- Closes the sawn end of a slotted aluminium beam at hip height, where people pass.
- Datum: the middle of the beam's end face.
- The face is 45 x 90 mm with 3 mm corner radii. Slots run out through all four sides, and loose nuts can slide along them.
- Two cores are tapped M8, 14 mm deep, 22.5 mm above and below the middle.
- Load: knocks from blanks and trolleys only.
- Nothing stands beyond the beam's end.
- Quantity: 120 a year.

Sharp slot edges and escaping nuts are the problem, so the cap covers the whole end face. Its outline repeats the beam's 45 x 90 mm with 3 mm corners, which leaves no edge standing out to catch a sleeve.

It is laser-cut from 5 mm 6061 plate and tumbled to take off the burr. Moulded caps for 45 x 90 mm profile can be bought from stock, but the usual ones are only pushed in, and a trolley can knock them off. The plate is screwed on.

Two 9 mm holes line up with the tapped cores. An M8 x 16 button-head screw passes the 5 mm plate and leaves 11 mm in the 14 mm thread, so it clamps before it reaches the bottom. The cap is symmetrical and can't be fitted the wrong way round.

The model, in CadQuery:

```python
"""Beam cap, drawn lying flat: z = 0 bears on the beam's end face, z points away from the beam and y is upward on it."""

import cadquery as cq

CLEAR = {3: 3.4, 4: 4.5, 5: 5.5, 6: 6.6, 8: 9}
CELL = 45
SHEET_T = 5

result = (
    cq.Workplane("XY")
    .rect(CELL, 2 * CELL)
    .extrude(SHEET_T)
    .edges("|Z")
    .fillet(3)
    .faces(">Z")
    .workplane(origin=(0, 0, SHEET_T))
    .pushPoints([(0, s * CELL / 2) for s in (-1, 1)])
    .hole(CLEAR[8])
)
```
